A fingertip grip for the release latch of a draw-out rail. The operator must spot it at a glance and lift it 6 mm with one finger, against about 5 N.

Zero is the front face of the latch's tab. A slotted spring pin of steel, 3 x 10 to ISO 8752, stands out 7 from it. The tab's hole holds it to 3 in diameter, but its free end springs open to between 3.3 and 3.5. From 1 to 4 lies the rail's steel grip plate, with an upright slot 9.1 wide, whose top lies 10 above the pin's axis at rest. The latch and its pin are already in place behind the plate, so your part comes from the front, through the slot. It also ends the latch's travel by meeting the top of the slot. Indoor switchboard, flame-retardant material. 4,000 a year.

It is a cap over the pin, moulded in red flame-retardant PC-ABS so that it stands out from the steel.

- Within the plate it is at most 7.9 in diameter, so it has 0.6 to spare on each side of the 9.1 slot, and meets the slot's top after 6 mm of lift. Its largest diameter, 8.5, stays in front of the plate.
- It is 10 long. The plate's front is at 4, so 6 mm stand out for a fingertip.
- The blind bore, 3.7 in diameter and 8 deep, takes the whole 7 mm of pin. A bore of 3.1, close on the pin's nominal 3, would be too narrow: the pin's free end is 0.2 to 0.4 wider, so it would strain the plastic and leave no room for adhesive. The 3.7 leaves at least 0.1 all round for adhesive, and a wall of 2. Bonding holds it well, as the finger lifts across the pin and hardly pulls along it.
- The first 6 mm are a slimmer shank, about 8 in diameter, which runs in the slot. The wider rim in front of the plate gives the finger an edge.
- The mould parts at that rim, and both ends taper away from it. The outer edge is rounded by 1.2.

The part in OpenSCAD (millimetres):

```openscad
// Knob. A cap, bonded over a pin in the latch.

$fn = 96;

KNOB_D = 8.5;
BORE_D = 3.7;         // the pin's free end springs open to as much as 3.5

r = KNOB_D / 2;
edge = 1.2;           // rounding of the top rim
draft = atan(0.1 / 4); // lean of the grip's wall
eps = 0.01;

// Centre of the rim's arc, tangent to the top and to the leaning wall
rim_x = r - 0.1 - edge * (1 - sin(draft)) / cos(draft);
rim_z = 10 - edge;
steps = 24;

module profile() {
    polygon(concat(
        [[0, 0], [r - 0.35, 0], [r - 0.25, 6], [r, 6]],
        [for (i = [0 : steps])
            let (a = draft + (90 - draft) * i / steps)
            [rim_x + edge * cos(a), rim_z + edge * sin(a)]],
        [[0, 10]]
    ));
}

difference() {
    rotate_extrude() profile();
    translate([0, 0, -eps]) cylinder(d = BORE_D, h = 8 + eps);
}
```
